The leg of a wearable load-carrying frame is made longer or shorter by sliding a flat bar in a sleeve. One hand-turned piece has to fix the bar at the chosen length and take out its rattle.

Datum: the bar's outer face.
- The bar is 9 mm thick, of aluminium, with a row of 6.2 mm holes at 10 mm pitch.
- Over it, the sleeve has a boss 20 mm across, tapped M10 from 0.1 to 10.1 mm above the datum.
- Along the bar it must hold 510 N standing and 1,020 N in a hard step.
- The bar must slide freely once the piece is backed off, without taking it out.
- It is turned by a gloved hand, in rain and mud, and mustn't shake loose while walking.
- Four go into each frame, which makes 600 a year.

Two jobs meet here: a point that locks the length, and a shoulder that clamps the bar. One turned screw does both, cut from quenched and tempered 42CrMo4 with point, thread and knurl in one chucking.

The point is 6 mm across and 6 mm long, so it fills two thirds of the bar's thickness. A hard step shears it with 1,020 / 28.3 = 36 MPa. With the force at half its length, it bends with 1,020 × 3 / 21.2 = 144 MPa, which is light for this steel.

Behind it, the step up to the M10 thread presses on the bar's face. Full thread runs up to 10.5 mm, past the boss's top at 10.1 mm, because a plain 10 mm body would jam in the tapped hole before the shoulder clamps. The plain body goes on to 13 mm, 2.9 mm above the boss, so the knob can't touch down first either.

The knob is 20 mm across, the same as the boss, and knurled for gloves. A nylon patch on the thread keeps it from shaking loose. Just over four turns draw the point out of the bar.

The model, in build123d:

```python
"""Length screw. Its knob is knurled, and a nylon patch on the thread keeps it from shaking loose."""

import math
from build123d import *

INDEX_D, INDEX_PIN, INDEX_THREAD, INDEX_KNOB, INDEX_KNOB_H = 10, 6, 10, 20, 20  # the length screws: M10, with a point that enters the bar


def outline(*corners):
    """A polygon; a corner's third number is its radius."""
    area = sum(a[0] * b[1] - a[1] * b[0] for a, b in zip(corners, corners[1:] + corners[:1]))
    face = Face(Wire.make_polygon([c[:2] for c in (corners if area > 0 else corners[::-1])]))
    for x, y, *radius in corners:
        if radius and radius[0]:
            face = face.fillet_2d(radius[0], [min(face.vertices(), key=lambda v: math.hypot(v.X - x, v.Y - y))])
    return face


def turned(*profile):
    """A solid of revolution about z, from (radius, z) corners."""
    return Solid.revolve(Plane.XZ * outline(*profile), 360, Axis.Z)


def length_screw_profile():
    """z = 0 is the shoulder that clamps the bar."""
    pin, r, knob, low = INDEX_PIN / 2, INDEX_D / 2, INDEX_KNOB / 2, INDEX_THREAD + 3
    top = INDEX_THREAD + INDEX_KNOB_H
    return [(pin - 0.5, -INDEX_PIN), (pin, 0.5 - INDEX_PIN), (pin, 0), (r - 1, 0), (r, 1), (r, low), (r + 1.5, low), (r + 1.5, low + 5), (knob, low + 8), (knob, top - 1.5), (knob - 1.5, top)]


profile = length_screw_profile()
with BuildPart() as screw:
    add(turned((0, profile[0][1]), *profile, (0, profile[-1][1])))

result = screw.part
```
